One piece for left and right, 60 a year: it joins a robot's hip pitch drive to the next drive.

Datum: the output flange's face, with its dowel at 90 degrees. The output has a spigot 47 x 1.5, six M5 threads on 66 from 0 degrees on, and a 4 mm dowel on the same circle, 3.5 proud.

The next drive seats 12.5 mm above the face. Its hexagonal plug is 41 over flats, corners at 0 degrees, 10.5 long, with two M5 threads, 11 apart, in each of the flats at 30 and 150 degrees, 6.7 above the face. These flats must be drawn tight.

A cable 8.3 wide comes up the middle and leaves at 270 degrees, upward into the next drive's cover, 31 from the axis.

A fixed stop, 32 degrees wide, fills radii 45 to 51 up to 6.5 above the face. Its middle travels from 22.5 to 177.5 degrees on the left, and from 2.5 to 157.5 on the right. Allow 3 degrees more. Peak torque: 120 N m.

Six flange screws, four radial screws, a socket and a cable way have to share a disc 12.5 mm high, so it is milled from 7075. The disc is 86 mm across, inside the stop's path.

The hexagonal socket goes right through. Radial M5 x 20 screws seat 33 mm from the axis and pull the plug's two flats against the socket's walls. Their counterbores clear those of the flange screws by 3.2 mm, and leave 1.8 mm of metal between the two in each flat and 1.2 mm above. The flange screws have 4 mm under their heads and carry 120 / (6 x 0.033) = 606 N each.

The cable's groove, 9.5 mm wide and 8 mm deep, runs to 270 degrees between two of them.

A rim of 51 mm radius, 6.5 mm high, meets the fixed stop. It is cut away from -16.5 to 196.5 degrees, which covers both sides' travel and the 3 degrees. So one piece serves left and right, though each side then runs further past one end.

The part in build123d (millimetres):

```python
"""Hip collar."""

import math
from dataclasses import dataclass, replace
from build123d import *

HIP_Z = 850
KNEE_Z = 478
BODY_Y, KNEE_Y = 10, -5  # the hip and shoulder pitch axes; the knee and ankle axes
CLEARANCE = {2.5: 2.9, 3: 3.4, 4: 4.5, 5: 5.5, 6: 6.6}
COUNTERBORE = {3: 6.2, 4: 7.6, 5: 9.2, 6: 10.8}
LEAD_IN = 0.5
CORNER = 4.2  # inside corners of milled pockets
DOWEL, DOWEL_PLAY, DOWEL_HOLE = 4, 0.03, 6  # ISO 2338: pressed into one piece, with play in the other


@dataclass(frozen=True)
class Size:
    """One size of joint drive. Its origin is the middle of the case's front face, the output points to +z, the cable comes in from +x."""

    name: str
    bore: float  # outside of the crossed-roller bearing and of the reducer
    race: float  # bore of the crossed-roller bearing
    gears: float  # length of the reducer
    length: float  # front face to the back of the rear wall
    gap: float  # diameter of the motor's air gap
    stack: float
    web: float  # thickness of the rotor's disc
    module: float
    teeth: tuple  # ring gear, first sun, second sun
    faces: tuple  # width of each stage
    tie_pcd: float
    tie_angles: tuple
    bolt: int  # output screws
    bolt_pcd: float
    cavity: float  # room for the driver board
    boss: float  # the carrier's spigot in the output flange
    pilot: float  # the output flange's spigot in the next link
    plug: float  # the next link's hexagon, over its flats
    pull: tuple  # screws that draw the plug against its socket: thread, places along a flat
    leads: tuple  # radius at which the motor's leads leave the winding, and of their holes
    rated: float
    peak: float

    @property
    def ratio(self):
        ring_gear, *suns = self.teeth
        return round(math.prod(1 + ring_gear / sun for sun in suns), 2)

    @property
    def floor(self):
        return REAR_WALL - self.length

    @property
    def motor_front(self):
        return -RACE_WIDTH - self.gears

    @property
    def motor_middle(self):
        return (self.motor_front + self.floor) / 2

    @property
    def disc(self):
        """Back and front of the rotor's disc."""
        back = self.floor + READER[1] + READER_GAP + TARGET
        return back, back + self.web

    @property
    def sun(self):
        """Back and front of the reducer's first stage."""
        return self.motor_front + 2, self.motor_front + 2 + self.faces[0]

    @property
    def long_ties(self):
        return tuple(angle for angle in self.tie_angles if angle not in KEEP_ANGLES)

    @property
    def sunk_ties(self):
        """The small drives' rings take countersunk screws, the others cap screws, which are sold longer."""
        return self.name == "Small"

    @property
    def tie_seat(self):
        return RETAINER if self.sunk_ties else TIE_SEAT

    @property
    def cover_angles(self):
        return self.tie_angles[1:3] + self.tie_angles[5:7]

    @property
    def board(self):
        return -self.length - PAD_HEIGHT

    @property
    def leads_level(self):
        """Where the chain's leads enter their plugs."""
        return self.board - BOARD_THICKNESS - CONNECTOR[2] / 2


EIGHT = tuple(22.5 + 45 * k for k in range(8))
FOUR = (45, 135, 225, 315)
SIX = (0, 60, 120, 180, 240, 300)
LARGE = Size("Large", 96, 80, 14, 52, 78, 22, 5, 1, (87, 25, 25), (3, 5), 102, EIGHT, 5, 66, 90, 40, 47, 41, (5, (-5.5, 5.5)), (41.5, 41.5), 40, 120)
MEDIUM = Size("Medium", 76, 60, 13, 48, 60, 18, 4, 0.5, (136, 44, 36), (2, 5), 82, EIGHT, 4, 50, 72, 32, 39, 33, (4, (-4.4, 4.4)), (31.9, 30.9), 20, 60)
SMALL = Size("Small", 66, 50, 10, 35, 52, 9, 3.5, 0.5, (116, 44, 36), (2, 2), 74, FOUR, 3, 42, 66, 26, 33, 27, (5, (0,)), (28.4, 28.8), 6, 17)
WRIST = replace(SMALL, tie_pcd=MEDIUM.tie_pcd, tie_angles=EIGHT)
RACE_WIDTH = 8  # THK RA8008, RA6008, RA5008
REAR_WALL = 3
RETAINER = 4
OUTPUT = 4.5
PILOT = 1.5
SEAT = 4
KEEP_ANGLES = (112.5, 292.5)
FLANGE_DOWEL = (90, 12, 4)
READER = (43, 3.5)
READER_GAP = 1
TARGET = 1
TIE_SEAT = 1.2
PAD_HEIGHT = 2.5
BOARD_THICKNESS = 1.6
CONNECTOR = (7.5, 16, 5.6)
STOP_MARGIN, STOP_HEIGHT, STOP_CORNER = 3, 7, 1.7
LARGE_FLATS = 104
LEG_ROUND = 90
PULL_SCREW = 20
PULL_IN = 7.5
PLUG_LENGTH = 14
LIMB_BOLT = 5
LEG_SLOT = 9.5
STOP_LUG = STOP_HEIGHT - 0.5


@dataclass(frozen=True)
class Stop:
    """Teeth that stand on a retaining ring."""

    inner: float
    outer: float
    arcs: tuple

    @property
    def middle(self):
        return (self.arcs[0][0] + self.arcs[-1][1]) / 2


LARGE_STOP = Stop(45, 51, ((6.5, 16.5), (28.5, 38.5)))
MEDIUM_STOP = Stop(36.5, 41.5, ((-8, 8),))
ANKLE_STOP = Stop(36.5, 41.5, ((-60, -46), (46, 60)))  # the bracket's flanks meet these
SMALL_STOP = Stop(31, 36, ((-9, 9),))


@dataclass(frozen=True)
class Joint:
    """Angles are about the output axis of the left limb's drive, from upright or from the front."""

    size: Size
    range: tuple
    speed: float
    stop: Stop
    stop_angle: float
    lift: float = 0  # the arm must be rolled out so far to clear the hip
    low_margin: float = STOP_MARGIN  # the stop lies so far past the range's low end

    @property
    def sweep(self):
        """The arc that the stop needs in the next link."""
        half = self.stop.arcs[-1][1] - self.stop.middle
        return self.stop_angle - self.range[1] - STOP_MARGIN - half, self.stop_angle - self.range[0] + self.low_margin + half


JOINTS = {
    "hip pitch": Joint(LARGE, (-110, 45), 860, LARGE_STOP, 67.5),
    "hip roll": Joint(MEDIUM, (-12, 60), 1030, MEDIUM_STOP, 90, 45, low_margin=1),
    "hip yaw": Joint(MEDIUM, (-60, 60), 1030, MEDIUM_STOP, 0),
    "knee": Joint(LARGE, (0, 130), 860, LARGE_STOP, 67.5),
    "ankle": Joint(MEDIUM, (-40, 40), 1030, ANKLE_STOP, 0),
    "shoulder pitch": Joint(MEDIUM, (-170, 60), 860, MEDIUM_STOP, 45),
    "shoulder roll": Joint(MEDIUM, (-10, 110), 860, MEDIUM_STOP, 45),
    "arm yaw": Joint(SMALL, (-90, 90), 1150, SMALL_STOP, 0, 15),
    "elbow": Joint(MEDIUM, (-125, 0), 860, MEDIUM_STOP, -45),
    "forearm roll": Joint(SMALL, (-90, 90), 1150, SMALL_STOP, 0),
    "wrist": Joint(WRIST, (-80, 80), 1150, MEDIUM_STOP, 0, 15),
}


@dataclass(frozen=True)
class Collar:
    """A disc on a drive's output, with a socket for the next link's plug."""

    joint: str
    diameter: float
    height: float
    screws_at: float = 0  # height of the radial screws
    vee: float = 270  # the flats that bear lie 60 degrees to each side of this, counted on the plug
    hand: int = 1  # -1 where the plug's angles run against the collar's
    groove: float = 0  # cable way to the next drive's cover
    rim: float = 0  # a wider rim next to the drive
    pockets: float = 0  # their depth

    @property
    def plug_length(self):
        return min(self.height - PILOT - 0.5, PLUG_LENGTH)


HIP_COLLAR = Collar("hip pitch", 86, 12.5, 6.7, vee=90, groove=LEG_SLOT)
THIGH_COLLAR = Collar("hip yaw", 72, 12)
SEAM = 1.5  # the dark line round the arm's cylinders
COLLAR_POCKETS = (26.5, 3, ((44, 102), (114, 136), (164, 246), (258, 376)))  # under the arm's collars: inner radius, outer wall, arcs


@dataclass(frozen=True)
class Yoke:
    """An upright on a drive's output and a round foot under the drive. Its origin is the middle of the output flange; the foot lies toward -x."""

    joint: str
    disc: float  # radius of the upright
    upright: float  # its thickness
    neck: float  # its width at the foot
    reach: float  # from the output flange back to the foot's axis
    top: float  # from the drive's axis down to the foot
    bottom: float
    foot: float  # diameter
    carries: Size
    slot: float
    way: tuple  # ends of the cable slot through the foot, from its axis
    dome: tuple  # radius, height
    dome_screws: float  # radius
    crown: float = 0  # height of the cone that sits on the foot


HIP_YOKE = Yoke("hip roll", 41, 10.5, 52, MEDIUM.length / 2 + OUTPUT - BODY_Y, 63, 76, LEG_ROUND, MEDIUM, LEG_SLOT, (29, 36.5), (41, 27), 31, 10)
KNEE_FACE = 29


@dataclass(frozen=True)
class Limb:
    """A milled spar that ends in a drive's case, under two shells. Its origin lies on that drive's axis: x up, y to the front, z outward."""

    size: Size
    flats: float
    face: float  # z of the case's front face
    inlet: float  # angle at which the cable enters the case
    top: float  # x of the shoulder under the plug
    top_y: float
    plug: Size
    bolts: tuple  # y and z of its four bolts from the plug's axis; none where a collar's radial screws hold it
    spar: tuple  # rows of x, back, front, from the top down
    roots: tuple  # the spar's front edge on its way into the octagon, and where its back edge meets it
    sides: tuple  # z of the spar's faces
    rows: tuple  # the shells' outside: x, back, front, inner, outer, fullness
    seam: tuple  # x, y from the top down
    screws: tuple  # x, y, and which shell: 1 front, -1 rear
    tip: float  # x at which the shells are cut square
    flutes: float = 0
    flange: tuple = ()  # width and thickness of the square that its bolts pass


THIGH_TOP = HIP_Z - HIP_YOKE.bottom - MEDIUM.length - OUTPUT - KNEE_Z
THIGH = Limb(LARGE, LARGE_FLATS, KNEE_FACE, 45, THIGH_TOP - THIGH_COLLAR.height, KNEE_Y, MEDIUM, (21.5, 22),
             ((204, -30, 22), (166, -20, 34), (128, -8, 44), (96, 4, 53), (66, 8, 58)), (((20, 61), (2, 52)), (52, 8)), (-17, 17),
             ((-48, 20, 46, -14, 23, 3), (-28, 10, 65, -24, 29, 4), (0, 0, 71, -28, 31, 5), (45, -10, 71, -30, 32, 5), (72, -1, 69, -31, 33, 5), (100, -9, 65, -31, 35, 5),
              (128, -21, 59, -33, 36, 4.5), (156, -33, 52, -35, 37, 4), (184, -43, 44, -38, 38, 3.4), (214, -49, 41, -43, 43, 2.4), (243, -50, 40, -45, 45, 2)),
             ((260, 22), (186, 26), (182, 12), (150, 30), (110, 42), (52, 48), (52, 0), (-70, 0)), ((214, -16, -1), (59, 30, -1), (36, 52, 1)), -44, flange=(56, 7))


def polar(radius, angle):
    return radius * math.cos(math.radians(angle)), radius * math.sin(math.radians(angle))


def circle_of(diameter, angles):
    return [polar(diameter / 2, a) for a in angles]


def hexagon(flats, radius, play=0, bearing=()):
    """Corners on x; all flats but those that bear are set back by the play."""
    reach = {angle + 30: flats / 2 - play * (angle + 30 not in bearing) for angle in SIX}
    pairs = [(angle, reach[(angle - 30) % 360], reach[angle + 30]) for angle in SIX]
    return [(*tuple(Vector((a + b) / math.sqrt(3), b - a).rotate(Axis.Z, angle))[:2], radius) for angle, a, b in pairs]


def four_of(x, y):
    return [(a * x, b * y) for a in (-1, 1) for b in (-1, 1)]


def path_edges(points, closed=True):
    """Lines through (x, y) or (x, y, radius), with tangent arcs at the corners that have a radius."""
    spots, edges, ends = [Vector(p[0], p[1]) for p in points], [], []
    for k, here in enumerate(spots):
        radius = points[k][2] if len(points[k]) > 2 else 0
        back, on = (spots[k - 1] - here).normalized(), (spots[(k + 1) % len(spots)] - here).normalized()
        half = math.radians(back.get_angle(on)) / 2
        if radius and half < 1.565:
            cut = radius / math.tan(half)
            ends.append((here + back * cut, here + (back + on).normalized() * (radius / math.sin(half) - radius), here + on * cut))
        else:
            ends.append((here,))
    for k, end in enumerate(ends):
        if len(end) == 3:
            edges.append(Edge.make_three_point_arc(*end))
        start = ends[(k + 1) % len(ends)][0]
        if (closed or k < len(ends) - 1) and (start - end[-1]).length > 1e-6:
            edges.append(Edge.make_line(end[-1], start))
    return edges


def outline(points):
    """The face inside a closed path, looking along +z."""
    area = sum(a[0] * b[1] - b[0] * a[1] for a, b in zip(points, [*points[1:], points[0]]))
    return Face(Wire(path_edges(list(points) if area > 0 else list(points)[::-1])))


def slab(points, z0, z1, plane=Plane.XY, mode=Mode.ADD):
    """Extrudes an outline from z0 to z1 of a plane."""
    return extrude(plane.offset(z0) * outline(points), amount=z1 - z0, dir=plane.z_dir, mode=mode)


def slot(a, b, width):
    """A round-ended slot between two centres."""
    along = (Vector(*b) - Vector(*a)).normalized() * (width / 2)
    across = Vector(-along.Y, along.X)
    corners = (Vector(*a) - along - across, Vector(*b) + along - across, Vector(*b) + along + across, Vector(*a) - along + across)
    return [(p.X, p.Y, width / 2) for p in corners]


def turned(profile, mode=Mode.ADD):
    """Revolves (radius, z) corners about z."""
    return revolve(Plane.XZ * outline(profile), Axis.Z, mode=mode)


def holes(profile, spots, plane=Plane.XY, z=0, up=True):
    """Cuts a hole of (radius, depth) corners at each spot of a plane, entering from above or from below."""
    wall = [(0, -profile[0][1]), *((r, -depth) for r, depth in profile), (0, -profile[-1][1])]
    cutter = Solid.revolve(Plane.XZ * outline(wall), 360, Axis.Z)
    add([plane.location * Pos(x, y, z) * Rot(0 if up else 180, 0, 0) * cutter for x, y in spots], mode=Mode.SUBTRACT)


def plain(diameter, depth):
    return [(diameter / 2, 0), (diameter / 2, depth)]


def counterbored(thread, sink, depth, above=0):
    return [(COUNTERBORE[thread] / 2, -above), (COUNTERBORE[thread] / 2, sink), (CLEARANCE[thread] / 2, sink), (CLEARANCE[thread] / 2, depth)]


def radial(angle, height, plane=Plane.XY):
    """A plane whose z points away from the given plane's z axis."""
    return Plane(plane.location * Rot(0, 0, angle) * Pos(0, 0, height) * Rot(0, 90, 0))


def bevelled(points, z0, z1, edge, plane=Plane.XY, mode=Mode.ADD):
    """An outline extruded from z0 to z1, with a chamfer round the end at z1."""
    with BuildPart() as block:
        slab(points, z0, z1)
        chamfer(block.faces().sort_by(Axis.Z)[-1 if z1 > z0 else 0].edges(), edge)
    add(plane.location * block.part, mode=mode)


def flange_dowel(size):
    """One dowel clocks carrier, output flange and next link."""
    return polar(size.bolt_pcd / 2, FLANGE_DOWEL[0])


def pulled_flats(vee):
    return (vee - 60) % 360, (vee + 60) % 360


def pull_spots(size):
    """The radial screws' places on a plane that looks out of a flat."""
    return [(0, offset) for offset in size.pull[1]]


def pull_seat(size):
    return size.plug / 2 + PULL_SCREW - PULL_IN


def cut_socket(size, height, plane=Plane.XY):
    """A hexagonal socket through a disc that stands on a plane, led in at the top."""
    slab(hexagon(size.plug, CORNER), 0, height, plane, Mode.SUBTRACT)
    bevelled(hexagon(size.plug + 2 * LEAD_IN, CORNER + LEAD_IN), height + LEAD_IN, height - LEAD_IN, LEAD_IN, plane, Mode.SUBTRACT)


def sector(inner, outer, start, end, radius, pocket=False):
    """A piece of a ring, with round corners on its inner side, or all round."""
    with BuildSketch() as shape:
        with BuildLine():
            for r in (inner, outer):
                CenterArc((0, 0), r, start, end - start)
            for angle in (start, end):
                Line(polar(inner, angle), polar(outer, angle))
        make_face()
        fillet([v for v in shape.vertices() if pocket or math.hypot(v.X, v.Y) < inner + 0.1], radius)
    return shape.sketch.face()


def collar_profile(collar):
    joint, r, top = JOINTS[collar.joint], collar.diameter / 2, collar.height
    rim = max(collar.rim / 2, r)
    foot = [(rim - SEAM, 0), (rim - SEAM, SEAM), (rim, SEAM)] if joint.size == SMALL else [(rim, 0)]
    if collar.rim:
        foot += [(rim, 5), (r, 8.3)]
    elif joint.stop.inner > r:
        foot = [(joint.stop.outer, 0), (joint.stop.outer, STOP_LUG), (r, STOP_LUG)]
    pilot = joint.size.pilot / 2
    return [(0, PILOT + 0.2), (pilot, PILOT + 0.2), (pilot, LEAD_IN), (pilot + LEAD_IN, 0), *foot, (r, top - 0.3), (r - 0.3, top), (0, top)]


collar = HIP_COLLAR

joint, r = JOINTS[collar.joint], collar.diameter / 2
size, stop, (a, b) = joint.size, joint.stop, joint.sweep
with BuildPart() as part:
    turned(collar_profile(collar))
    cut_socket(size, collar.height)
    if size == SMALL:
        inner, wall, arcs = COLLAR_POCKETS
        extrude(sector(stop.inner - 0.5, stop.outer + 0.5, a, b, STOP_CORNER, True), amount=STOP_HEIGHT, dir=(0, 0, 1), mode=Mode.SUBTRACT)
        for start, end in arcs:
            extrude(sector(inner, r - wall, start, end, CORNER, True), amount=collar.pockets, dir=(0, 0, 1), mode=Mode.SUBTRACT)
    else:
        half = max(90 - a, b - 90)  # a pitch drive's collar is turned over for the right side
        way_ = (a, b) if collar is THIGH_COLLAR else (90 - half, 90 + half)
        extrude(sector(r, 2 * r, *way_, STOP_CORNER), amount=STOP_LUG, dir=(0, 0, 1), mode=Mode.SUBTRACT)
    holes(counterbored(size.bolt, collar.height - SEAT, collar.height), circle_of(size.bolt_pcd, SIX), z=collar.height)
    holes(plain(DOWEL + DOWEL_PLAY, DOWEL_HOLE), [flange_dowel(size)], up=False)
    if collar is THIGH_COLLAR:
        holes(plain(LIMB_BOLT, collar.height), four_of(*THIGH.bolts), z=collar.height)
    else:
        for angle in pulled_flats(collar.hand * collar.vee):
            holes(counterbored(size.pull[0], r + 1 - pull_seat(size), r + 2 - size.plug / 2), pull_spots(size), radial(angle, collar.screws_at), r + 1)
    if collar.groove:
        slab(slot((0, 0), (0, collar.hand * (collar.groove / 2 - min(r - 2, 36))), collar.groove), collar.height - 8, collar.height, mode=Mode.SUBTRACT)

result = part.part
```
